A toothed wheel for the forearm's roll axis in a robot. It turns a hollow gear shaft through which the arm's cables pass.

- Shaft: 25 mm outside, with a 3 x 3 mm key, 12 mm long, standing 1.2 mm proud.
- Belt: HTD, 3 mm pitch, 6 mm wide, from a 24-tooth pulley on a motor that may run at 6,000 rpm. That pulley has one flange, on the side from which the belt is hung on this wheel.
- The gear shaft must reach 3,175 rpm. Within that, the more reduction the better, as the motor is small.
- At assembly the wheel, already on its shaft, passes through a 45 mm hole. The belt is then hung on it from one side.
- Peak torque on the shaft: 1.2 Nm.
- It must not creep along the shaft.
- Closed, dry housing; 2,000 a year.

Speed would allow 24 x 6,000/3,175 = 45 teeth, but the 45 mm hole decides. With 42 teeth the tips measure 39.3 mm and the flange 44. One tooth more would bring the flange to 45 mm, with no clearance. The reduction is 42/24 = 1.75.

There is one flange only, 1 mm thick, so the belt can be hung from the open side. The motor pulley's flange keeps the belt from running off there. The teeth are 7 mm wide for the 6 mm belt.

The key carries the torque. At the shaft's surface 1.2 Nm is 96 N, on about 8 x 1.2 mm of key: 10 MPa. An M3 set screw bears on the key and stops the wheel from creeping. It enters in a tooth gap, and a 4 mm screw ends 0.7 mm below the gap's floor, clear of the belt.

The blank is turned from 6061-T6, its teeth are milled and its keyway broached. Hard anodising protects the teeth from wear.

CAD program (CadQuery, mm):

```python
"""Hollow pulley."""

import math
import cadquery as cq

KEY = 3
KEYWAY = 1.4
TEETH = 42
PITCH = 3
WIDE = 7
BORE = 25
SCREW = 3
GROOVE = {5: (3.2, 2.1, 0.57, 0.45), 3: (2.1, 1.25, 0.38, 0.3)}  # by pitch: width, depth, pitch line over the tips, radius of the tips
PULLEY_FLANGE = 1
CHAMFER = 0.3


def polar(r, angle):
    return cq.Vector(r * math.cos(angle), r * math.sin(angle))


def tip_radius():
    return round(TEETH * PITCH / math.tau - GROOVE[PITCH][2], 2)


def pulley_blank():
    r, bore, end = tip_radius(), BORE / 2, WIDE + PULLEY_FLANGE
    flange = math.ceil(2 * r) / 2 + 2
    return (
        cq.Workplane("XZ")
        .polyline([
            (r - CHAMFER, 0),
            (r, CHAMFER),
            (r, WIDE),
            (flange - CHAMFER, WIDE),
            (flange, WIDE + CHAMFER),
            (flange, end - CHAMFER),
            (flange - CHAMFER, end),
            (bore + CHAMFER, end),
            (bore, end - CHAMFER),
            (bore, CHAMFER),
            (bore + CHAMFER, 0),
        ])
        .close()
        .revolve(360, (0, 0, 0), (0, 1, 0))
    )


def pulley_screw():
    """It lies below a groove's root and bears on the key, which carries the torque."""
    r = tip_radius()
    mouth = cq.Plane(origin=(r, 0, WIDE / 2), xDir=(0, 0, -1), normal=(1, 0, 0))
    return cq.Workplane(mouth).circle(SCREW / 2).extrude(-(r - BORE / 2 + 2))


def groove_centres():
    """Of a groove's round root, and of the rounding that joins it to the tooth's tip."""
    wide, deep, _, tip = GROOVE[PITCH]
    root, crest, apart = tip_radius() - deep + wide / 2, tip_radius() - tip, wide / 2 + tip
    return polar(root, 0), polar(crest, math.acos((root ** 2 + crest ** 2 - apart ** 2) / (2 * root * crest)))


def pulley_gap():
    """The space between two teeth, about the X axis."""
    half, rounding = GROOVE[PITCH][0] / 2, GROOVE[PITCH][3]
    r, (root, tip) = tip_radius(), groove_centres()
    inward, outward = (root - tip).normalized(), tip.normalized()
    flank = tip + inward * rounding
    middle = tip + (inward + outward).normalized() * rounding
    crest = outward * r
    clear = outward * (r + 1)
    return (
        cq.Workplane("XY")
        .moveTo(flank.x, -flank.y)
        .threePointArc((root.x - half, 0), (flank.x, flank.y))
        .threePointArc((middle.x, middle.y), (crest.x, crest.y))
        .lineTo(clear.x, clear.y)
        .lineTo(r + 1, 0)
        .lineTo(clear.x, -clear.y)
        .lineTo(crest.x, -crest.y)
        .threePointArc((middle.x, -middle.y), (flank.x, -flank.y))
        .close()
        .extrude(WIDE)
    )


gap = pulley_gap().val()
gaps = (
    cq.Workplane("XY")
    .polarArray(0, 0, 360, TEETH)
    .eachpoint(lambda place: gap.moved(place))
)
keyway = cq.Workplane("XY").box(
    BORE / 2 + KEYWAY, KEY, WIDE + PULLEY_FLANGE, centered=(False, True, False)
)

result = pulley_blank().cut(gaps).cut(keyway).cut(pulley_screw())
```
